We need the cross wall between the battery bay and the drive bay of a low transport vehicle, 120 a year. Heights are from the floor, widths from the centre line, minus on the left as seen from the drive bay.
- Side plates: inner faces at ±470. Rim above: underside at 340.
- On the battery side: floor plate at 45 to 60, girders at ±208 to ±223, and a shelf across the girders with its underside at 325.
- On the drive side: a horizontal bay plate at 200 to 218, and gussets at ±208 to ±223, up to 328.
- Cable looms with plugs pass on both sides, between ±240 and ±325, at heights of 230 to 320. Rubber trim, 2 mm thick, keeps them off the cut edges.
- Two M12 × 1 proximity switches for the deck's 100 mm lift point through it at (−350, 230) and (350, 322), each with a lock nut, 17 mm across flats, on the drive side.
- One wall of each pair carries a sounder: two M4 screws at (−438, 125) and (−438, 142), and a lead in a 16 mm bush at (−454, 135). Its body lies on the drive side, from −469 to −447 and 60 to 150 high.

Allow 10 kN vertically on each half, between girder and side. Indoors, dry.

The wall ties floor, girders, sides and bay plate together, so it is one full plate, 940 × 295 mm, in weldable S355. At 15 mm it takes welds on both faces and holds the switch threads directly.

Each loom gets a window of 96 × 96 mm with 10 mm corners, centred at ±283 and 275 high. Its lower edge is at 227, 9 mm above the bay plate, so that weld runs on beneath it. Its inner edge is 12 mm from the gusset. The trim leaves 92 × 92 mm open, which clears the loom by 1 mm above and below.

On the drive side two welds need a gap. The lower switch's nut reaches down to 220, 2 mm above the bay plate, so the weld on top of that plate stops from −365 to −335. The sounder stands 1 mm from the side plate, so on its wall the weld in that corner is left out from 55 to 155 high; the battery side is still welded there.

Below the window 182 mm of plate remains. Taking 10 kN in the middle of the 247 mm between girder and side, the moment is 0.62 kN m. With 15 × 182² / 6 = 82,800 mm³ that is about 7 MPa.

The plate is laser cut, then drilled and tapped while flat. Both walls get the sounder's holes, so there is only one part to stock.

CAD program (CadQuery, mm):

```python
"""Bulkhead, lying flat: x is the width, y the height above the floor, and z runs from the battery side to the drive side."""

import cadquery as cq

WIDTH = 950
BODY_TOP = 345
SKIN_T = 5
SIDE_Y = WIDTH / 2
INNER_Y = SIDE_Y - SKIN_T
BUSH_HOLE = 16
HORN_Y = -INNER_Y + 1
HORN_T = 22
HORN_HOLES, HORN_LEAD = [(HORN_Y + HORN_T + 9, z) for z in (125, 142)], (HORN_Y + HORN_T - 7, 135)
FRAME_T = 15
FLOOR_Z = 45
FRAME_TOP = BODY_TOP - SKIN_T
WINDOW_Y = 283
WINDOW_Z = 275
WINDOW = 96
WINDOW_R = 10
STROKE = 100
FLAG_Y = 350
FLAG_LOW = 226
CREEP = 4  # a switch this far before each end of the stroke slows its own motor and checks that motor's encoder
LIMIT_Z = (FLAG_LOW + CREEP, FLAG_LOW + STROKE - CREEP)

LIFT_LIMITS = [(-FLAG_Y, LIMIT_Z[0]), (FLAG_Y, LIMIT_Z[1])]
WINDOWS = [(-WINDOW_Y, WINDOW_Z), (WINDOW_Y, WINDOW_Z)]

windows = (
    cq.Workplane("XY")
    .pushPoints(WINDOWS)
    .rect(WINDOW, WINDOW)
    .extrude(FRAME_T)
    .edges("|Z")
    .fillet(WINDOW_R)
)

plate = (
    cq.Workplane("XY")
    .moveTo(0, (FLOOR_Z + FRAME_TOP) / 2)
    .rect(2 * INNER_Y, FRAME_TOP - FLOOR_Z)
    .pushPoints(LIFT_LIMITS)
    .circle(12 / 2)  # M12 x 1
    .pushPoints(HORN_HOLES)
    .circle(4 / 2)  # M4
    .pushPoints([HORN_LEAD])
    .circle(BUSH_HOLE / 2)
    .extrude(FRAME_T)
    .cut(windows)
)

result = plate
```
